Side by side, 19.2 mm apart, stand a gear motor's shaft and a lead screw's end in the lifting drive of a robot. Both are 4 mm in diameter with a flat 0.5 mm deep. They must turn at equal speed, and this is the gear for either shaft. The motor gives 0.2 N m continuously and 0.29 N m for short times, in both directions. The gears run in a covered pocket 11 mm deep, with 11.3 mm of radius round each shaft. They must come off with hand keys. Each robot has two lifting drives with two such pairs each, so 24 gears are needed a year.

Equal speed means two equal gears, so one design serves both shafts. With 24 teeth of module 0.8, the pitch diameter is the 19.2 mm between the shafts. The tips reach 10.4 mm radius, which leaves 0.9 mm to the pocket.

At 0.29 N m the teeth push with 0.29 / 0.0096 = 30 N. On a face 5 mm wide that is some 22 MPa of bending, so C45 needs no hardening. The blank is turned, the bore reamed and the teeth hobbed, then the gear is blackened.

A hub 11 mm in diameter and 5 mm long takes an M3 set screw, which bears on the shaft's flat and comes out with a key. Teeth and hub together are 10 mm long and fit the pocket's 11 mm. A 0.6 mm fillet joins the hub to the teeth.

CAD program (build123d, mm):

```python
"""Lift gear."""

import math
from functools import cache
from typing import NamedTuple
from build123d import *

LEAD_IN = 0.3
MODULE = 1
PINION_TEETH = 26
BACKLASH = 0.08
GEAR_W = 6
PINION_HUB = 14
PINION_HUB_L = 7
PINION_SCREW = 4
HUB_FILLET = 0.6
PINION_RECESS = (14, 0.8)  # diameter and depth; the lift gear has none


class Motor(NamedTuple):
    d: float
    gearbox: float
    can: float
    encoder: float
    boss: float
    circle: float
    thread: float
    shaft: float


TRACK_MOTOR = Motor(28, 33, 42, 9, 16, 22, 3, 6)
LIFT_MOTOR = Motor(22, 22, 32, 9, 12, 17, 2.5, 4)
LIFT_MODULE = 0.8
LIFT_TEETH = 24
LIFT_GEAR_W = 5
LIFT_HUB = 11
LIFT_HUB_L = 5
X = Vector(1, 0, 0)
Z = Vector(0, 0, 1)
UP, DOWN = (Align.CENTER, Align.CENTER, Align.MIN), (Align.CENTER, Align.CENTER, Align.MAX)


def polar(r, degrees):
    return r * math.cos(math.radians(degrees)), r * math.sin(math.radians(degrees))


def bore(mouths, way, d, depth, lead=0):
    """Holes that open toward way."""
    with Locations(*[Plane(p, z_dir=way) for p in mouths]):
        Cylinder(d / 2, depth, align=DOWN, mode=Mode.SUBTRACT)
        if lead:
            Cone(d / 2, d / 2 + lead, lead, align=DOWN, mode=Mode.SUBTRACT)


def tip_radius(teeth, module=MODULE):
    return module * (teeth / 2 + 1)


def gear_outline(module, teeth):
    """Involute teeth of 20 degrees, the first on +x."""
    pitch, pressure = module * teeth / 2, math.radians(20)
    base, tip, root = pitch * math.cos(pressure), tip_radius(teeth, module), pitch - 1.25 * module

    def half(r):
        lean = math.acos(min(base / r, 1))
        return math.degrees(module * (math.pi / 2 - BACKLASH) / (2 * pitch) + math.tan(pressure) - pressure - math.tan(lean) + lean)

    with BuildSketch() as outline:
        with BuildLine():
            for k in range(teeth):
                a, b = 360 * k / teeth, 360 * (k + 1) / teeth
                ThreePointArc(*[polar(r, a - half(r)) for r in (root, pitch, tip)])
                ThreePointArc(polar(tip, a - half(tip)), polar(tip, a), polar(tip, a + half(tip)))
                ThreePointArc(*[polar(r, a + half(r)) for r in (tip, pitch, root)])
                Line(polar(root, a + half(root)), polar(root, b - half(root)))
        make_face()
    return outline.sketch


@cache
def make_pinion(module=MODULE, teeth=PINION_TEETH, width=GEAR_W, hub=PINION_HUB, hub_l=PINION_HUB_L, shaft=TRACK_MOTOR.shaft, screw=PINION_SCREW, recess=PINION_RECESS):
    """Teeth below, hub above, the set screw on +x"""
    with BuildPart() as pinion:
        extrude(gear_outline(module, teeth), width)
        Cylinder(hub / 2, width + hub_l, align=UP)
        fillet(pinion.edges(Select.NEW).filter_by_position(Axis.Z, width - 0.1, width + 0.1), HUB_FILLET)
        bore([(0, 0, width + hub_l)], Z, shaft, width + hub_l, LEAD_IN)
        bore([(hub / 2, 0, width + hub_l / 2)], X, screw, hub / 2)
        if recess:
            bore([(0, 0, 0)], -Z, *recess)
    return pinion.part


result = make_pinion(LIFT_MODULE, LIFT_TEETH, LIFT_GEAR_W, LIFT_HUB, LIFT_HUB_L, LIFT_MOTOR.shaft, 3, None)
```
